We need 50,000 bodies a year for a linear carriage on a 20 mm rail, each carrying 35,200 N up, down or sideways from a machine slide into two raceway inserts. From mounting face and centre plane, the inserts (65.4 mm long) need 90-degree V seats with apexes 16.2 mm out at height 17, in recesses for guide frames reaching 14.1 out and 7.2 above and below; 4 mm balls return 18.2 out at heights 13.9 and 20.1, and the rail's head starts at 9.25. The slide sets 63 mm width, four M6 at 53 x 40 and two on the centre line 35 apart, also usable with M5 from the rail side; end caps need M3 threads 11.4 out, 5.6 high, and 2.5 mm dowel holes 16 out, 7.6 high, and the underside must stay below 26.

The legs bend outward under lift-off while the body must still take threads, so it is 42CrMo4 at 34 HRC, forged near its shape, milled, broached and drilled, then ground where it seats. One constant section, 65.6 mm long, lets a broach cut both recesses.

- **Corners:** 1 mm radii in the recesses and 1.7 mm in the V root, where the legs are stressed most.
- **Return bores:** 4.4 mm for a 4 mm ball, drilled from both ends and opened to 4.8 mm at the mouths. About 1.5 mm of steel stays between bore and V root.
- **Bolting:** pockets 14 mm wide give M5 heads a flat seat at 7.7 mm. Centre holes are counterbored to 5.2 mm, which leaves 4.05 mm under the rail for a low head. All six M6 threads, drawn as plain 6 mm holes, are drilled 5.3 mm instead of the usual 5, so that M5 bolts pass through them.
- **Mounting face:** two reliefs 0.3 mm deep leave it bearing along the lines of bolts.
- **Height:** 25.35 mm, inside the 26 allowed.

The part in FreeCAD (millimetres):

```python
"""Body, drawn upside down: the mounting face is at z = 0, and z runs toward the rail's foot."""

from math import radians, sin, tan

import FreeCAD as App
import Part
from FreeCAD import Vector

RAIL_W = 20
PLAY = 0.1
WAY_D = 4.4
MID_Z, ROW, TURN_R = 17, 3.1, 4.1  # the two rows of a leg lie ROW above and below MID_Z
LOAD_Y = RAIL_W / 2
TURN_Y = LOAD_Y + TURN_R
RETURN_Y = LOAD_Y + 2 * TURN_R
BODY_L, BODY_W, BODY_H = 65.6, 63, 25.35
REF_H, SIDE_Y, LEG_Y, CHANNEL_Y, FLANK_ANGLE, EDGE_BREAK = 6.4, 31.2, 20, 10.4, 45, 0.4
END_X, FLANK_Z = BODY_L / 2, BODY_H - (SIDE_Y - LEG_Y) * tan(radians(FLANK_ANGLE))
FLOOR_Z, ROOT_R = 8.6, 1.5  # channel floor, and the radius of its corners
RECESS_Y, RECESS, V_APEX, V_ROOT_R = TURN_Y + PLAY / 2, 7.3, 16.2, 1.7  # seats of guide frame and insert
RECESS_R = 1  # the recesses' round corners, where the legs bend most; the frames' strips are bevelled to clear them
RELIEF_Y, RELIEF_W, RELIEF_DEPTH = 13.5, 14, 0.3  # two reliefs in the mounting face
BOLT_D, BOLT_X, BOLT_Y, BOLT_SINK = 6, 20, 26.5, 6.4  # M6 at 53 x 40, ISO 12090-1 size 20
POCKET_W, POCKET_Y, SEAT_Z = 14, 28.4, 7.7
CENTRE_X, CENTRE_BORE, CENTRE_SEAT_Z = 17.5, 10, 5.2  # two counterbored M6 centre holes
RETURN_SINK = 4.8  # lead-in of the return bores and of the turns that face them
M3, SCREW_Y, SCREW_Z, THREAD_DEPTH, TAP_DRILL, DRILL_DEPTH = 3, 11.4, 5.6, 6, 2.5, 8  # end screw holes
DOWEL_Y, DOWEL_Z, DOWEL_HOLE, DOWEL_DEPTH = 16, 7.6, 2.5, 4  # holes for the caps' dowels
FLANGE_HOLES = [(x, y) for x in (-BOLT_X, BOLT_X) for y in (-BOLT_Y, BOLT_Y)]
CENTRE_HOLES = [(-CENTRE_X, 0), (CENTRE_X, 0)]
RETURN_BORES = [(y, MID_Z + z) for y in (-RETURN_Y, RETURN_Y) for z in (-ROW, ROW)]
SCREWS = [(-SCREW_Y, SCREW_Z), (SCREW_Y, SCREW_Z)]
DOWELS = [(-DOWEL_Y, DOWEL_Z), (DOWEL_Y, DOWEL_Z)]
UP, DOWN = Vector(0, 0, 1), Vector(0, 0, -1)


def mirrored(half):
    """A whole outline from its +y half."""
    return [*half, *[(-y, *rest) for y, *rest in reversed(half)]]


def rounded(corners):
    """A polygon from (y, z) or (y, z, corner radius), extruded over the body's length."""
    points = [Vector(-END_X, corner[0], corner[1]) for corner in corners]
    bends = []  # the points where the outline enters and leaves each corner, with the arc's middle if it is round
    for i, (point, corner) in enumerate(zip(points, corners)):
        if len(corner) == 2:
            bends.append([point])
            continue
        radius = corner[2]
        back = (points[i - 1] - point).normalize()
        ahead = (points[(i + 1) % len(points)] - point).normalize()
        half_angle = back.getAngle(ahead) / 2
        setback = radius / tan(half_angle)
        middle = (back + ahead).normalize() * (radius / sin(half_angle) - radius)
        bends.append([point + back * setback, point + middle, point + ahead * setback])
    edges = []
    for i, bend in enumerate(bends):
        edges.append(Part.LineSegment(bends[i - 1][-1], bend[0]).toShape())
        if len(bend) == 3:
            edges.append(Part.Arc(*bend).toShape())
    return Part.Face(Part.Wire(edges)).extrude(Vector(BODY_L, 0, 0))


def countersink(diameter, point, direction):
    """A 90 degree cone that narrows from point along direction."""
    return Part.makeCone(diameter / 2, 0, diameter / 2, point, direction)


mouth = V_APEX - RECESS_Y
body = rounded(mirrored([
    (BODY_W / 2 - EDGE_BREAK, 0), (BODY_W / 2, EDGE_BREAK), (BODY_W / 2, REF_H), (SIDE_Y, REF_H), (SIDE_Y, FLANK_Z),
    (LEG_Y, BODY_H), (CHANNEL_Y, BODY_H), (CHANNEL_Y, FLOOR_Z, ROOT_R)]))
# Recesses for the guide frames, with the V seats of the inserts
body = body.cut(rounded(mirrored([
    (RECESS_Y, MID_Z - RECESS, RECESS_R), (RECESS_Y, MID_Z - mouth), (V_APEX, MID_Z, V_ROOT_R),
    (RECESS_Y, MID_Z + mouth), (RECESS_Y, MID_Z + RECESS, RECESS_R)])))
for y in (-RELIEF_Y, RELIEF_Y):
    body = body.cut(Part.makeBox(BODY_L, RELIEF_W, RELIEF_DEPTH, Vector(-END_X, y - RELIEF_W / 2, 0)))

# Bolt pockets, open toward the sides
for x in (-BOLT_X, BOLT_X):
    for side in (-1, 1):
        left, right = x - POCKET_W / 2, x + POCKET_W / 2
        inner, outer = side * POCKET_Y, side * (POCKET_Y + POCKET_W)
        start, end = Vector(left, inner, SEAT_Z), Vector(right, inner, SEAT_Z)
        arc = Part.Arc(start, Vector(x, side * (POCKET_Y - POCKET_W / 2), SEAT_Z), end)
        sides = Part.makePolygon([end, Vector(right, outer, SEAT_Z), Vector(left, outer, SEAT_Z), start])
        pocket = Part.Face(Part.Wire([arc.toShape(), *sides.Edges]))
        body = body.cut(pocket.extrude(Vector(0, 0, BODY_H)))

# Mounting holes
for x, y in CENTRE_HOLES:
    body = body.cut(Part.makeCylinder(CENTRE_BORE / 2, FLOOR_Z, Vector(x, y, CENTRE_SEAT_Z)))
for x, y in FLANGE_HOLES + CENTRE_HOLES:
    body = body.cut(Part.makeCylinder(BOLT_D / 2, FLOOR_Z, Vector(x, y, 0)))
    body = body.cut(countersink(BOLT_SINK, Vector(x, y, 0), UP))
for x, y in FLANGE_HOLES:
    body = body.cut(countersink(BOLT_SINK, Vector(x, y, SEAT_Z), DOWN))

# Return bores, end screw holes and dowel holes
for y, z in RETURN_BORES:
    body = body.cut(Part.makeCylinder(WAY_D / 2, BODY_L, Vector(-END_X, y, z), Vector(1, 0, 0)))
for side in (-1, 1):
    inward = Vector(-side, 0, 0)
    for y, z in RETURN_BORES:
        body = body.cut(countersink(RETURN_SINK, Vector(side * END_X, y, z), inward))
    for holes, diameter, depth in (
        (SCREWS, M3, THREAD_DEPTH),
        (SCREWS, TAP_DRILL, DRILL_DEPTH),
        (DOWELS, DOWEL_HOLE, DOWEL_DEPTH),
    ):
        for y, z in holes:
            body = body.cut(Part.makeCylinder(diameter / 2, depth, Vector(side * END_X, y, z), inward))

result = body.removeSplitter()
Part.show(result)
```
